Both ends of a tracked robot's narrow centre hull need closing. The cover meets rubble first, and it comes off whenever the flipper drives behind it are serviced.

Datum: the axis of the hull's round end, x pointing outward.
- Two walls, 108 mm over their outsides, end in a 70 mm radius about this axis. The cover beds on their edges in non-setting sealant.
- Deck and floor, 2 mm sheets lying on the same walls, stop at x = -17.2. The cover continues them flush.
- Threads: two M4 at the top, x = -10.5, y = ±39; two M3 at the bottom, x = -10.5, y = ±47.
- The ground is 82 mm below the axis, and nothing may stand out underneath.
- A key must reach a tensioning screw inside without removing the cover. It crosses the cover at y = +42, which is on the left as one looks outward, and 16° up round the axis.

Needed: 20 a year.

The walls' round ends already give the shape: a strip of sheet bent round them. I use 2 mm 5052, which rolls without cracking and lies flush with deck and floor. The blank is 108 mm wide and about 257 mm long, from π x 71 for the half round and two straight legs of 16.8 mm. The legs leave a 0.4 mm seam and reach past the threads.

A smooth half round also suits the job, since it has no corner that rubble can catch.

On top, plain 4.5 mm holes take button-head screws. Underneath, the M3 holes are countersunk to 6.8 mm. That takes 1.7 mm of the 2 mm sheet, so the heads disappear.

One 8 mm hole, square to the surface at 16° up and 42 mm off the middle, lets the key through. A rubber plug closes it. Four screws free the whole cover. It is black anodised.

The part in CadQuery (millimetres):

```python
"""End cover."""

import cadquery as cq

CLEAR = {2.5: 2.9, 3: 3.4, 4: 4.5, 5: 5.5, 6: 6.6}
SINK = {3: 6.8, 4: 9.4}  # countersinks for ISO 10642
WALL = 3
SHEET = 2
BAY = 51
WALL_OUT = BAY + WALL
HULL_R = 70
NOSE_X = 255
DECK_Z = HULL_R + SHEET
SEAM = 0.2
END_TIE_X = 238
TIE_HOLE_X = 6.5
TIE_HOLE_Y = 39
FLOOR_BLOCK = 8
FLOOR_HOLE_Y = BAY - FLOOR_BLOCK / 2
DRAW_Z = 9
NOSE_PLUG, NOSE_PLUG_ANGLE = (8, 11), 16  # hole and lips; the key reaches the draw screw through it

TOP = cq.Workplane("XY", origin=(0, 0, DECK_Z))
BOTTOM = cq.Workplane(cq.Plane(origin=(0, 0, -DECK_Z), xDir=(1, 0, 0), normal=(0, 0, -1)))
NOSE_SPOTS, CHIN_SPOTS = ([(END_TIE_X + TIE_HOLE_X - NOSE_X, k * y) for k in (1, -1)] for y in (TIE_HOLE_Y, FLOOR_HOLE_Y))
NOSE_LEG = NOSE_X - END_TIE_X - SEAM
NOSE_PLUG_PLACE = cq.Workplane("XY").transformed(rotate=(0, 90 - NOSE_PLUG_ANGLE, 0)).workplane(offset=DECK_Z)

cover = (
    cq.Workplane("XZ")
    .moveTo(-NOSE_LEG, DECK_Z)
    .lineTo(0, DECK_Z)
    .threePointArc((DECK_Z, 0), (0, -DECK_Z))
    .lineTo(-NOSE_LEG, -DECK_Z)
    .lineTo(-NOSE_LEG, -HULL_R)
    .lineTo(0, -HULL_R)
    .threePointArc((HULL_R, 0), (0, HULL_R))
    .lineTo(-NOSE_LEG, HULL_R)
    .close()
    .extrude(WALL_OUT, both=True)
)
cover = cover.copyWorkplane(TOP).pushPoints(NOSE_SPOTS).hole(CLEAR[4], SHEET)
cover = cover.copyWorkplane(BOTTOM).pushPoints(CHIN_SPOTS).cskHole(CLEAR[3], SINK[3], 90, SHEET)
cover = cover.copyWorkplane(NOSE_PLUG_PLACE).pushPoints([(0, BAY - DRAW_Z)]).hole(NOSE_PLUG[0], 2 * SHEET)

result = cover
```
